In a spring-applied motor brake, this plate is pushed against a lined disc by springs and pulled back by a magnet. Datum: the magnet's pole face, z toward the disc.

- Poles: rings of 54 to 82 mm and 116 to 144 mm diameter.
- Eight springs, 10 mm across, 180 N each, on a 130 circle, from 0° every 45°.
- Four 10 mm posts on a 131 circle at 67.5° and every 90° guide it and stop it turning.
- Four screw heads, 8.5 across and 5 high, on the same circle at 22.5° and every 90°.
- Lining: a ring of 86 to 120 mm, whose face lies at z 7.9 with the brake closed.
- The air gap must be 0.3 mm, and this part may add 0.02 to its error.
- It takes 26 N m. The shaft inside is 47 mm across.
- Dry, warm; 6,000 a year.

The plate is half of a magnetic circuit, so it is mild steel, S235. The thickness follows from the gap: 7.9 - 0.3 = 7.6 mm. I cut the outline from 8 mm plate and grind both faces, which holds the 0.02 and gives the lining a flat track.

It is 144 mm across, to cover the outer pole. The 60 mm bore clears the shaft and still covers 11 mm of the inner pole's width.

Eight equal notches, 10.3 mm wide and open at the rim, lie between the springs. Four slide on the posts with 0.3 mm of play; the other four clear the screw heads. Making them all alike means that the plate fits in any of eight positions and either way up. The 26 N m comes to about 100 N on each post if they share it. The finish is blackening, too thin to matter to the gap.

The model, in build123d:

```python
"""Brake armature."""

from build123d import *

TIE_ANGLE = 22.5
CUP_D = 144
BRAKE_BOLT_R = 65.5
ARMATURE_T = 7.6
ARMATURE_BORE = 60
SPACER_D = 10
SPACER_PLAY = 0.3


def brake_plate_outline(bore, count):
    """A ring with open notches: four for the mounting screws and, if count is eight, four between them for the spacers."""
    with BuildSketch() as shape:
        Circle(CUP_D / 2)
        Circle(bore / 2, mode=Mode.SUBTRACT)
        with PolarLocations(BRAKE_BOLT_R + 6, count, TIE_ANGLE):
            SlotCenterToCenter(12, SPACER_D + SPACER_PLAY, mode=Mode.SUBTRACT)
    return shape.sketch


with BuildPart() as armature:
    extrude(brake_plate_outline(ARMATURE_BORE, 8), amount=ARMATURE_T)

result = armature.part
```
